- Hangs a drone's payload rail from the floor of the aircraft through rubber, one at each of four bolts. Datum: bolt axis, z = 0 at the rail's axis; the floor's underside is at z = 32.5.
- The rail is a 12 mm tube along x. It must slide for balancing and lock by hand. The lock is a hand lever with an M4 stud, 20 long, which screws into a flanged heat-set brass insert, 6 long, for a 5 mm hole.
- An M4 button-head bolt hangs from the floor in a 6 mm sleeve, 20 long, with a 12 mm washer, 1 thick, under its head, which is 2.2 high.
- Two hollow silicone balls, 15 across and 8.5 high as fitted, sit on the sleeve, one on each side of the carrier. Each has a 9 mm neck.
- Loads: 4.5 N of camera in flight, 390 N upward in a hard landing. Vertical travel is limited to 3 mm.
- If the rubber tears, the rail must not fall.
- The bolt is tightened from below before the rail goes in.
- Wet grass; 400 a year.

Cup, collar and slit clamp in one piece suit powder printing in PA12, which also leaves a quiet, slightly yielding bearing for the tube.

The sleeve's 20 mm less two balls of 8.5 leaves a flange of 3 mm. Its 9 mm hole takes the balls' necks, and the 12 mm washer can't pass through it, so torn rubber doesn't drop the camera.

The 22 mm cup ends at z = 29.5. After 3 mm of travel its rim meets the floor and takes the landing: 390 N on 126 mm² is 3 MPa, and the balls are spared. The top of the rail then stands at z = 9.15 and the bolt's head ends at 9.3, so a cap head, 4 high, must not take its place. Below the flange the cup is open right through, for the key. Small cross holes drain its upper part.

The collar is 38 mm long, with a 12.3 bore on each side of that opening, so the rail slides without tilting. Only its last 11 mm is slit and carries ears for an M4 hand lever. A cross cut, down to below the rail's axis, frees that end from the cup; without it the stiff cup would keep the slit from closing.

The part in CadQuery (millimetres):

```python
"""Rail carrier. Its flange floats between two bobbins on the damper's bolt, whose washer can't pass it; in a landing its rim meets the floor plate. The rail slides in it until the lever pinches the slit collar."""

import cadquery as cq

PRINT_SLIDE = 0.3
RAIL_D = 12
BOBBIN_H = 8.5
DAMPER_SLEEVE = (6, 20)
DAMPER_TRAVEL = 3
RAIL_DROP = 32.5
CARRIER_X = (-24, 14)
CARRIER_D = 18
CARRIER_EAR = 10
LEVER_AT = (-18.5, 10.3)
CARRIER_CUP, CARRIER_WALL, CARRIER_HOLE, CARRIER_SLIT = 22, 2, 9, 2.5
LEAD_IN = 0.5
UP = (True, True, False)

CARRIER_FLANGE = (RAIL_DROP - DAMPER_SLEEVE[1] + BOBBIN_H, RAIL_DROP - BOBBIN_H)

(x0, x1), (lx, lz), (low, high), bore = CARRIER_X, LEVER_AT, CARRIER_FLANGE, RAIL_D + PRINT_SLIDE

part = cq.Workplane("YZ", origin=(x0, 0, 0)).circle(CARRIER_D / 2).extrude(x1 - x0)
part = part.union(
    cq.Workplane("XY", origin=(0, 0, -CARRIER_D / 2 - 0.5))
    .circle(CARRIER_CUP / 2)
    .extrude(RAIL_DROP - DAMPER_TRAVEL + CARRIER_D / 2 + 0.5)
)
part = part.union(
    cq.Workplane("XY", origin=(lx, 0, 0)).box(2 * (lx - x0), 2 * CARRIER_EAR, lz + 5, centered=UP)
)

for z, depth in ((low, -RAIL_DROP), (high, RAIL_DROP)):
    part = part.cut(
        cq.Workplane("XY", origin=(0, 0, z)).circle(CARRIER_CUP / 2 - CARRIER_WALL).extrude(depth)
    )
part = part.cut(cq.Workplane("XY").circle(CARRIER_HOLE / 2).extrude(RAIL_DROP))
# drains
part = part.cut(
    cq.Workplane("YZ", origin=(0, 0, high + 1.25)).circle(1.25).extrude(CARRIER_CUP, both=True)
)

part = part.cut(cq.Workplane("YZ").circle(bore / 2).extrude(40, both=True))
part = (
    part.faces("<X or >X")
    .edges(cq.selectors.RadiusNthSelector(0))
    .chamfer(LEAD_IN)
)

part = part.cut(
    cq.Workplane("XY", origin=(lx, 0, 0)).box(2 * (lx - x0) + 1, CARRIER_SLIT, 30, centered=UP)
)
part = part.cut(
    cq.Workplane("XY", origin=(2 * lx - x0 + 0.6, 0, -4)).box(1.2, 30, 30, centered=UP)
)
part = part.cut(cq.Workplane("XZ", origin=(lx, 0, lz)).circle(2.5).extrude(15, both=True))

result = part
```
